This cam swings a tool changer's roller turret and moves its rocker, one turn per change. Millimetres from its axis and middle plane, seen from the reducer (rear); it turns counter-clockwise.

- Turret: axis level, 150 below. Six rollers, 22 across, span radii 39.5 to 51.5; at rest two stand 15° rearward and 45° forward of vertical, without play.
- Its swings: 30° (upper rollers rearward) at 10–45° of turn, 180° on at 110–250°, 30° back at 315–350°.
- Rocker: pivot (-45,106), tip 256.5 away, moving from 56 left to 4 right of the pivot at 55–110°, back at 250–305°. Its roller, 22 across, sits 104 down the arm and 8 left, 17.5 to 29.5 rearward.
- Camshaft: seat 36.04, key 10 wide pointing right at rest, shoulder 30 rearward.
- Loads: 4.7 kN on one turret roller, 3.4 kN on the rocker's.
- Oil-splashed; curved tracks can't be ground here; 150 a year.

Two motions must stay in step, so one blank carries both tracks: ribs on the rim for the turret, a closed groove in the rear face for the rocker. Both are milled in one holding, set from the keyway.

The tracks can't be ground, so they are milled to size in 31CrMoV9, nitrided and polished. Nitriding needs no quench and distorts little.

The blank is 228 mm across and 60 mm wide. At rest the roller at 45° touches its rib out to 51.5 × sin 45° − 11 × cos 45° = 28.6 mm from the middle plane, so 30 mm a side supports it.

Each turn moves the turret on by 180°, so opposite rollers share a track. The tracks are 22.02 mm wide and cut for a distance of 150.03 mm. At 150 mm the two resting rollers therefore press on the rib between them.

At least 9 mm of steel remains between groove and rim tracks. The 36 mm bore is shrunk on.

The model, in CadQuery:

```python
"""Cam."""

import cadquery as cq
from math import asin, atan2, cos, degrees, pi, radians, sin, sqrt

CAM = CAM_Y, CAM_Z = 25, 280
CENTRES = 150
PIVOT = (-20, 386)
GRIP, SWAP, STROKE = 30, 180, 60  # type 30-60, for short shanks: HSK-A63 leaves its spindle after 32, HSK-A100 after 50
SWINGS = [(10, 35, GRIP), (110, 140, SWAP), (315, 35, -GRIP)]
STROKES = [(55, 55, STROKE), (250, 55, -STROKE)]
ROLLER_D = 22
ROLLER_W = 12
ROLLER_GAP = 1.5
CAM_D, CAM_W, RIM_R, TRACK_R, GROOVE_DEPTH = 228, 60, 41, 54.5, 15
TRACK_W = ROLLER_D + 0.02  # rim tracks and face groove
TAKE_UP = 0.03  # the turret is set this much nearer than the tracks are cut for, which preloads the rib between two rollers
HUB_BORE = 36
HUB_EDGE = 1
KEY_W = 10
KEYWAY_TO = 21.3
ROCKER_L = 256.5
FOLLOWER = (-8, -104)
ROLLERS = 6
FLAT_R = 38
PARK = GRIP / 2  # of the first roller from the line of centres: in every dwell two rollers straddle a rib, at 15 and 45 degrees
COLLAR_Z = -101


def lifted(moves, angle):
    """What the moves add up to at that angle of the cam; each follows the modified sine."""
    turns, angle = divmod(angle, 360)
    total = 0
    for start, length, lift in moves:
        t = min(max((angle - start) / length, 0), 1)
        wave = -sin(4 * pi * t) / 4 if t < 1 / 8 else 2 - 9 / 4 * sin(4 * pi * t / 3 + pi / 3) if t < 7 / 8 else 4 - sin(4 * pi * t) / 4
        total += lift * (turns + (pi * t + wave) / (4 + pi))
    return total


def speed(moves, angle):
    return (lifted(moves, angle + 0.01) - lifted(moves, angle - 0.01)) / 0.02


def rocker_angle(stroke):
    return degrees(asin((CAM_Y + COLLAR_Z + stroke - PIVOT[0]) / ROCKER_L))


def turned(point, angle):
    """The point, turned about the z axis."""
    a = radians(angle)
    return cq.Vector(point.x * cos(a) - point.y * sin(a), point.x * sin(a) + point.y * cos(a), point.z)


def groove_point(angle, aside=0):
    """The face groove where the follower stands at that angle of the cam; aside is measured outward."""
    def middle(a):
        follower = turned(cq.Vector(FOLLOWER), rocker_angle(lifted(STROKES, a)))
        return turned(follower + cq.Vector(PIVOT) - cq.Vector(CAM), -a)
    return middle(angle) + turned((middle(angle + 0.01) - middle(angle - 0.01)).normalized(), 90) * aside


def roller_angle(angle, roller):
    return PARK + lifted(SWINGS, angle) + 360 / ROLLERS * roller


def track_section(angle, roller):
    """The section of the rim track through that roller, square to its path."""
    swing, centres = radians(roller_angle(angle, roller)), CENTRES + TAKE_UP
    radii = (RIM_R - 7, FLAT_R + ROLLER_GAP + ROLLER_W / 2, TRACK_R)
    leads = [atan2(r * speed(SWINGS, angle), centres - r * cos(swing)) for r in radii]
    across = cq.Vector(sin(leads[1]), -sin(swing) * cos(leads[1]), cos(swing) * cos(leads[1]))
    left, right = ([cq.Vector(0, r * cos(swing) - centres, r * sin(swing)) + across * (side * TRACK_W / 2 / cos(lead - leads[1]))
                    for r, lead in zip(radii, leads)] for side in (-1, 1))
    edges = [cq.Edge.makeSpline(left), cq.Edge.makeLine(left[-1], right[-1]),
             cq.Edge.makeSpline(right[::-1]), cq.Edge.makeLine(right[0], left[0])]
    return cq.Wire.assembleEdges(edges).rotate(cq.Vector(0, 0, 0), cq.Vector(0, 0, 1), -angle)


def track(roller):
    """The rim track of that roller, from where it runs in to where it runs out, in patches of ten degrees."""
    starts = [a for a in range(-205 if roller > -2 else 5, 245, 10) if abs(roller_angle(a + 5, roller)) < 68]
    patches = [cq.Solid.makeLoft([track_section(a + 1.25 * i, roller) for i in range(9)]) for a in starts]
    ends = [cq.Face.makeFromWires(track_section(a, roller)) for a in (starts[0], starts[-1] + 10)]
    sides = [face for patch in patches for face in patch.Faces() if face.geomType() == "BSPLINE"]
    return cq.Solid.makeSolid(cq.Shell.makeShell(sides + ends))


rim_z = sqrt(RIM_R**2 - (CENTRES - CAM_D / 2) ** 2)  # where the hollow of the rim meets the outside

cam = (
    cq.Workplane("XZ")
    .moveTo(CAM_D / 2, -CAM_W / 2)
    .lineTo(CAM_D / 2, -rim_z)
    .threePointArc((CENTRES - RIM_R, 0), (CAM_D / 2, rim_z))
    .lineTo(CAM_D / 2, CAM_W / 2)
    .lineTo(HUB_BORE / 2 + HUB_EDGE, CAM_W / 2)
    .lineTo(HUB_BORE / 2, CAM_W / 2 - HUB_EDGE)
    .lineTo(HUB_BORE / 2, -CAM_W / 2 + HUB_EDGE)
    .lineTo(HUB_BORE / 2 + HUB_EDGE, -CAM_W / 2)
    .close()
    .revolve(360, (0, 0, 0), (0, 1, 0))
)

keyway = cq.Workplane("XY").box(KEYWAY_TO, KEY_W, CAM_W, centered=(False, True, True))

groove = cq.Workplane("XY", origin=(0, 0, CAM_W / 2))
for side in (1, -1):
    groove = groove.spline([groove_point(a, side * TRACK_W / 2) for a in range(358, -1, -2)], periodic=True, makeWire=True)
groove = groove.extrude(-GROOVE_DEPTH)

tracks = cq.Workplane("XY").newObject([track(roller) for roller in (0, -1, -2)])  # opposite rollers share a track

result = cam.cut(keyway).cut(groove).cut(tracks)
```
